Behind the front wall of a camera head hangs a small plate with a lidar and a camera. Four of these parts keep the plate at its distance, so that both look squarely through their windows.

- Distance from the wall's inner face to the plate: 23.3 mm, equal at all four places.
- An M3 screw passes through each place, from the plate to a thread beyond the wall. It pulls with about 500 N.
- Holes: 3.4 mm in the plate, 3.6 mm in the 1.2 mm plastic wall.
- The nearest device stands 8 mm from the screw's axis.
- The distance must not drift in summer heat.
- 8,000 a year.

A plastic tube would creep under a screw that stays tight for years, and lidar and camera would drift with it. I use 6061 aluminium, drilled and parted off from quarter-inch rod, so the outside needs no machining.

The 6.35 mm diameter leaves 4.8 mm to the nearest device. The bore is 3.2 mm, close round the M3 screw, which keeps the tube centred on its hole. The metal section is π/4 × (6.35² − 3.2²) = 23.6 mm², so 500 N gives 21 MPa.

The plastic wall is the weaker side. Round its 3.6 mm hole the tube bears on 21.5 mm², or 23 MPa, so the screws are tightened to a set torque. Only the length of 23.3 mm matters to the optics, and all four are parted to the same stop.

CAD program (build123d, mm):

```python
"""Carrier spacer."""

from build123d import *

ADD = Mode.ADD
WALL = 1.2
CARRIER_GAP = 24.5


def winding(points):
    return 1 if sum(a[0] * b[1] - b[0] * a[1] for a, b in zip(points, [*points[1:], points[0]])) > 0 else -1


def outline(points, plane=Plane.XY):
    """A polygon; a third number rounds that corner."""
    with BuildSketch(plane) as sketch:
        Polygon(*[p[:2] for p in points[::winding(points)]], align=None)
        for p in points:
            if len(p) > 2:
                fillet(sketch.vertices().sort_by_distance((p[0], p[1], 0))[0], p[2])
    return sketch.sketch


def turned(profile, mode=ADD):
    """A body of revolution about z from (radius, z) corners."""
    revolve(outline(profile, Plane.XZ), Axis.Z, mode=mode)


CARRIER_SPACER = [(1.6, 0), (3.175, 0), (3.175, CARRIER_GAP - WALL), (1.6, CARRIER_GAP - WALL)]  # quarter-inch rod

with BuildPart() as part:
    turned(CARRIER_SPACER)

result = part.part
```
